- Hangs a 36 mm gear motor under a guide block, in line with the drum it drives.
- Datum: the motor's axis and its mounting face; x forward.
- Motor: 22 mm centring boss, 2.5 high; four M3 threads, 7 deep, on a 28 mm circle at 45 degrees; 0.4 kg; 4.5 N m at its peak, either way.
- A 20 mm coupling hub turns on the shaft, and its end is 7 mm from the mounting face.
- Block: flat underside, 27 above the axis. Two M4 screws come down through it at x 4 and x 15, 4 mm from the mounting face on the shaft side, and reach 9 mm below the underside.
- The case's front wall is at x 21.
- Yearly need: 40.

Torque is the real load; the motor's weight hardly counts. 4.5 N m tries to prise the plate off the block. Turning about the front edge, with the screws 5 and 16 mm away, it puts about 256 N in the farther one, or 29 MPa in an M4.

The plate is 8 mm thick, so the M4 threads run down the middle of its top edge with 2 mm of metal each side. Below them there is still about 5 mm to the motor's bore. That bore is 22.1 mm right through: it centres the boss and leaves about 1 mm round the coupling hub, which reaches just inside it. The M3 screws pass through 3.4 mm holes.

It is 40 wide, which ends 1 mm short of the front wall, and stops level with the motor's underside, with 16 mm corners. I mill it from 6061 so that the bore sits true to the top edge, then anodise it.

The part in OpenSCAD (millimetres):

```openscad
// Motor plate. The origin is on the motor's axis, midway through the thickness; the mounting face is at y = 4, and z is up.

$fn = 96;
eps = 0.01;

PITCH = 0.7;  // M4
CLEARANCE = 3.4;  // M3
LEAD = 0.4;  // lead-in of bores and shaft ends
PLATE = 8;
CASE_DEPTH = 47;
CASE_FRONT = CASE_DEPTH - PLATE;
GUIDE_Z = 233;
HANGER_X = [22, 33];
SLIDER_X = -35;
EYE_X = -43;
EYE_Z = 29;
PULL_ANGLE = 18;
PULL_LENGTH = 114;
RUN_ANGLE = 34;
ROPE = 1.5;
ROPE_OFFSET = 2.5;
PULLEY_PITCH = 13;
PULLEY_X = tenth(SLIDER_X + EYE_X - PULL_LENGTH * cos(PULL_ANGLE) + PULLEY_PITCH * sin(PULL_ANGLE));
PULLEY_Z = tenth(EYE_Z + PULL_LENGTH * sin(PULL_ANGLE) + PULLEY_PITCH * cos(PULL_ANGLE));
// directions and points of the rope's run, as [x, z]
ALONG = [cos(RUN_ANGLE), sin(RUN_ANGLE)];
ACROSS = [-sin(RUN_ANGLE), cos(RUN_ANGLE)];
RUN_ORIGIN = [PULLEY_X, PULLEY_Z] + ACROSS * (PULLEY_PITCH - ROPE_OFFSET);
DRUM_X = 18;
DRUM_D = 24;
DRUM_PITCH = (DRUM_D + ROPE) / 2;
DRUM_S = (DRUM_X - RUN_ORIGIN[0] + ACROSS[0] * (ROPE_OFFSET + DRUM_PITCH)) / ALONG[0];
DRUM_Z = tenth((RUN_ORIGIN + ALONG * DRUM_S - ACROSS * (ROPE_OFFSET + DRUM_PITCH))[1]);
MOTOR_D = 36;
MOTOR_PILOT = 22;
MOTOR_CIRCLE = 28;
MOTOR_SCREWS = [for (a = [45, 135, 225, 315]) MOTOR_CIRCLE / 2 * [cos(a), sin(a)]];

top = GUIDE_Z - DRUM_Z;
half = CASE_FRONT - 1 - DRUM_X;
corner = 16;

function tenth(v) = round(v * 10) / 10;

// A hole down from z = 0.
module drilled(d, depth) {
    translate([0, 0, -depth])
        cylinder(d = d, h = depth + eps);
}

// A fitting bore with its lead-in.
module seat(d, depth) {
    drilled(d, depth);
    translate([0, 0, -LEAD])
        cylinder(r1 = d / 2, r2 = d / 2 + LEAD + eps, h = LEAD + eps);
}

// A blind thread for a screw that enters so far.
module tapped(m, pitch, engaged) {
    drilled(m, engaged + 2 * pitch);
    drilled(m - pitch, engaged + 4 * pitch);
}

// Places a hole in the mounting face.
module mounting_face(x = 0, z = 0) {
    translate([x, PLATE / 2, z])
        rotate([-90, 0, 0])
            children();
}

module outline() {
    hull() {
        for (x = [-1, 1] * (half - corner))
            translate([x, corner - MOTOR_D / 2])
                circle(r = corner);
        translate([-half, 0])
            square([2 * half, top]);
    }
}

difference() {
    rotate([90, 0, 0])
        linear_extrude(PLATE, center = true)
            outline();
    mounting_face()
        seat(MOTOR_PILOT + 0.1, PLATE + eps);  // the gear motor's centring boss
    for (p = MOTOR_SCREWS)
        mounting_face(p[0], p[1])
            drilled(CLEARANCE, PLATE + eps);
    for (x = HANGER_X)
        translate([x - DRUM_X, 0, top])
            tapped(4, PITCH, 9);
}
```
